- Holds a 4.4 g pouch cell to the underside of a circuit board in a small quadcopter, and insulates one from the other.
- Datum: centre of the cell's outline, on its top face; x along the cell; mm.
- Cell top: x -5.75 to 8.95, y ±8.75, with edges rounded by about 0.8.
- Board: flat and free of parts, 1.15 above the cell, which stands on the shell's floor. Two rows of five soldered pins end just inside the board's underside: one at y 7.9, x -1.54 to 3.54, the other at x -4.5, y -6.64 to -1.56.
- With age the cell may swell by 0.85 toward the board.
- The craft falls 1 m onto hard floors; room temperature 10 to 35 °C. The board reaches about 62 °C when the craft streams video on the ground.
- Fitted by hand before the cell's leads are soldered.
- Volume: 100,000 a year.

The gap is 1.15 mm today and may shrink to 0.3 mm, so the piece must fill it now and give way later. Foam does both. At 1.5 mm free thickness it starts squeezed by 0.35 / 1.5 = 23%, which keeps it pressed to both faces. A fully swollen cell squeezes it by 80%, and the push on the board at that point has to be tested.

I make it 14 x 17 mm, nearly the whole cell top, to spread the load over the soft pouch and give the adhesive area. It sits 1.5 mm off centre, because the cell's top is off centre too. So it reaches x = -5.5, 1 mm past the middle of the row of soldered pins at x = -4.5, and covers them. At 13 mm wide and 2 mm off centre it would end along the middle of that row, and leave half of each of the five joints bare over the pouch. It is die cut from self-adhesive sheet, with 0.5 mm corners. Foam and adhesive must both bear the board's 62 °C.

The part in CadQuery (millimetres):

```python
"""Cell cushion at its free thickness. The origin is the centre of its own lower face, not of the cell's outline; the axes run as in the brief."""

import cadquery as cq

CUSHION_W = 14  # centred at x = 1.5 in the brief's axes, it covers both rows of pins
CUSHION_L = 17
CUSHION_T = 1.5
DIE_R = 0.5

result = (
    cq.Workplane("XY")
    .box(CUSHION_W, CUSHION_L, CUSHION_T, centered=(True, True, False))
    .edges("|Z")
    .fillet(DIE_R)
)
```
